The battery of a robot vacuum cleaner goes in from below. This door closes the bay and carries the pack; an owner opens it with a screwdriver every few years.

Datum: robot centre at floor level, y forward, z up, in mm.
- Bay opening: x ±37.5, y 17.5 to 86.5, corner radius 2. Below it, from z 8.5 to 11, the chassis has a recess for the door: 1.8 mm larger than the opening all round, and carried out over the bosses 9.4 mm wide.
- The robot's underside is at z 8.5, and nothing may stand below it. The pack rests on the door at z 11. Its left and right sides are rounded with a radius of 9, and it is 74 wide.
- Two bosses at (±45, 72) start at z 11 and take tapping screws of 2.9 × 9.5 with countersunk heads.
- Behind the opening the chassis has two ledges, centred at x ±22 and 16.8 wide. Their tops are at z 9.75, from y 12.2 to 15.2, with free height above.

Pack and its foam pad press down with 20 N. Floor dust and grit all round. 100,000 a year.

Between underside and pack there are 2.5 mm, so the door is a flat ABS moulding of just that thickness. It laps the opening by 1.6 mm all round.

Two screws near the front would leave the rear edge hanging. Two tongues there, 16 mm wide and 1.2 thick, reach 3.2 mm beyond the edge and lie on the chassis ledges, overlapping them by 2.5 mm. The owner tilts the door, puts the tongues in first and then swings it shut.

For the screws the plate widens into a 9 mm strap across the bosses. Its holes are countersunk from 6.3 to 3.2 mm over a depth of 1.55 mm, which is a cone of 90° like the screws' heads. A head of 5.5 mm, with a rim 0.4 mm high, seats 0.4 mm inside the mouth and so lies flush. A mouth of 5.7 mm at the same depth would be a cone of 78°: the head would catch 0.12 mm inside it and stand about 0.3 mm below the underside, where nothing may stand.

Two ribs, 2 mm high, stand just inside the bay's left and right sides and centre the door. They fit in the corners that the pack's rounded sides leave free.

The load is mild: 20 N between tongues and screws bends the plate with about 260 N mm, and over 81 mm³ that is 3 MPa.

The part in FreeCAD (millimetres):

```python
"""Battery door. x and y are the robot's; z starts at the door's underside, 8.5 above the floor."""

import FreeCAD as App
import Part
from FreeCAD import Vector

SIDES = (1, -1)  # right, left
RIB = 1.2
PLAY = 0.2
CLEAR = 3.2


def pairs(*points):
    return [(side * x, y) for x, y in points for side in SIDES]


UNDER = 8.5
FLOOR = 11
BAY_Y = (17.5, 86.5)
BAY_HALF = 37.5
DOOR_SCREWS, DOOR_LAP, DOOR_T = pairs((45, 72)), 1.6, FLOOR - UNDER
DOOR_TONGUES = pairs((22, BAY_Y[0] - DOOR_LAP))
DOOR_TONGUE = (16, 6.4, 1.2)


def span(x0, x1, y0, y1, z0, z1, radius=0):
    """A box between the limits; the radius rounds its upright edges."""
    box = Part.makeBox(x1 - x0, y1 - y0, z1 - z0, Vector(x0, y0, z0))
    if radius:
        upright = [e for e in box.Edges if e.BoundBox.ZLength > (z1 - z0) / 2]
        box = box.makeFillet(radius, upright)
    return box


def link(a, b, width, height):
    """Two circles and the web between them."""
    a, b = Vector(*a, 0), Vector(*b, 0)
    along = (b - a).normalize() * (width / 2)
    across = Vector(-along.y, along.x, 0)
    wire = Part.Wire([
        Part.Arc(a + across, a - along, a - across).toShape(),
        Part.LineSegment(a - across, b - across).toShape(),
        Part.Arc(b - across, b + along, b + across).toShape(),
        Part.LineSegment(b + across, a + across).toShape(),
    ])
    return Part.Face(wire).extrude(Vector(0, 0, height))


def make_battery_door():
    door = span(-BAY_HALF - DOOR_LAP, BAY_HALF + DOOR_LAP, BAY_Y[0] - DOOR_LAP, BAY_Y[1] + DOOR_LAP, 0, DOOR_T, 2 + DOOR_LAP)
    pads = [link(*DOOR_SCREWS, 9, DOOR_T)]
    for side in SIDES:
        x = side * (BAY_HALF - PLAY - RIB / 2)
        pads.append(span(x - RIB / 2, x + RIB / 2, BAY_Y[0] + 5, BAY_Y[1] - 5, DOOR_T, DOOR_T + 2))
    width, length, thickness = DOOR_TONGUE
    for x, y in DOOR_TONGUES:
        pads.append(span(x - width / 2, x + width / 2, y - length / 2, y + length / 2, DOOR_T - thickness, DOOR_T, 1.5))
    door = door.multiFuse(pads).removeSplitter()

    sink = Part.makeCone(3.15, CLEAR / 2, 1.55)  # 90 degrees, like the screws' heads
    sink = sink.fuse(Part.makeCylinder(CLEAR / 2, DOOR_T - 1.55, Vector(0, 0, 1.55)))
    for x, y in DOOR_SCREWS:
        door = door.cut(sink.translated(Vector(x, y, 0)))
    return door


result = make_battery_door()
Part.show(result)
```
